- Conductor of a tubular positive plate: it collects current from 17 tubes of lead dioxide. 120,000 are needed a year.
- Datum: middle of the plate's underside, z up.
- Tubes: woven, 8.6 mm bore, 9.6 mm pitch, from z = 3 to 430 mm. The grid must shut their tops.
- Bottom bar: centres the conductors in 3.7 mm recesses that end at z = 3 mm.
- Strap: 27 mm wide, centred at x = -25 mm, underside at z = 475 mm. It is cast over the grid's top 6 mm.
- A guard fills x = ±14.25 mm from z = 459 to 474.5 mm. Separators stand 9.2 mm apart.
- Carries 43 A. Bolt torque puts up to 87 N on it along x, at the strap's underside.
- Corrodes in sulfuric acid for 15 years and may lengthen by 10 mm; the tubes must stay shut. Water is added once a year at most.

Each tube gets a 3.8 mm spine, which leaves 2.4 mm of active layer round it and presses into the 3.7 mm recess. A spine carries 2.5 A, or 0.22 A/mm².

Antimony stiffens the lead, but more of it would raise gassing and water loss, so the alloy has only 2%. Pressure die casting fills spines 427 mm long. The die parts through their axes.

Four pairs of fins, 85 mm apart, centre each spine. They point alternately along and across the plate and measure 8.7 mm over their tips, a light press in the bore.

The roots are also 8.7 mm thick and reach 15 mm into the tubes. After 10 mm of growth 5 mm still shuts them.

A 10 x 5.5 mm top bar joins the spines. The 20 x 5.5 mm lug leaves 3.5 mm of strap on either side and clears the guard by 0.75 mm. With 87 N on its 35 mm free length it sees 87 x 35 x 6 / (5.5 x 20²) = 8 MPa.

The part in FreeCAD (millimetres):

```python
"""Positive grid. Origin in the middle of the plate's underside, 3 mm below the spines' tips."""

import math

import FreeCAD as App
import Part
from FreeCAD import Vector

PLATE_H = 440
LUG_X, LUG_W, LUG_H = 25, 20, 41
CAST_DRAFT = 3
TUBES = 17
TUBE_PITCH = 9.6
TUBE_BORE = 8.6
SPINE_D, ROOT_H, ROOT_CONE = 3.8, 15, 1  # the roots still shut the tubes when the spines have grown
FINS, FIN_PITCH, FIN_L, FIN_T, FIN_FLANK = 4, 85, 10, 1.2, 20  # centre the spine in its tube
TOP_BAR_H, TOP_BAR_T = 10, 5.5
BOTTOM_BAR_H = 3
GRIP = 0.1
POSITIVE_W = TUBES * TUBE_PITCH
TUBE_TOP = PLATE_H - TOP_BAR_H


def slab(width, bottom, top, thick, angle=CAST_DRAFT):
    """An upright plate, drafted both ways from the parting in its middle."""
    x = width / 2
    inset = thick / 2 * math.tan(math.radians(angle))
    half = Part.makeWedge(-x, 0, bottom, bottom + inset, -x + inset,
                          x, thick / 2, top, top - inset, x - inset)
    return half.fuse(half.mirror(Vector(0, 0, 0), Vector(0, 1, 0))).removeSplitter()


def lug(thick):
    """Origin at its tip."""
    return slab(LUG_W, -(LUG_H + TOP_BAR_H / 2), 0, thick)


def spine():
    """One finned spine; its root shuts the top of the tube."""
    root, tip = (TUBE_BORE + GRIP) / 2, BOTTOM_BAR_H
    root_z = TUBE_TOP - ROOT_H
    cone_z = root_z - ROOT_CONE
    rod = Part.makeCylinder(SPINE_D / 2, cone_z - tip, Vector(0, 0, tip))
    parts = [
        Part.makeCone(SPINE_D / 2, root, ROOT_CONE, Vector(0, 0, cone_z)),
        Part.makeCylinder(root, ROOT_H + ROOT_CONE, Vector(0, 0, root_z)),
    ]

    long = FIN_L / 2
    short = long - root * math.tan(math.radians(FIN_FLANK))
    y = -FIN_T / 2
    outline = Part.makePolygon([
        Vector(0, y, -long), Vector(root, y, -short), Vector(root, y, short),
        Vector(0, y, long), Vector(-root, y, short), Vector(-root, y, -short),
        Vector(0, y, -long),
    ])
    fin = Part.Face(outline).extrude(Vector(0, FIN_T, 0))
    for i in range(1, FINS + 1):
        turn = 0 if i % 2 else 90
        parts.append(fin.rotated(Vector(0, 0, 0), Vector(0, 0, 1), turn)
                     .translated(Vector(0, 0, i * FIN_PITCH)))
    return rod.multiFuse(parts).removeSplitter()


rod = spine()
top_bar = slab(POSITIVE_W, TUBE_TOP, PLATE_H, TOP_BAR_T)
parts = [lug(TOP_BAR_T).translated(Vector(-LUG_X, 0, PLATE_H + LUG_H))]
for i in range(TUBES):
    parts.append(rod.translated(Vector((i - (TUBES - 1) / 2) * TUBE_PITCH, 0, 0)))
grid = top_bar.multiFuse(parts).removeSplitter()

result = grid
Part.show(result)
```
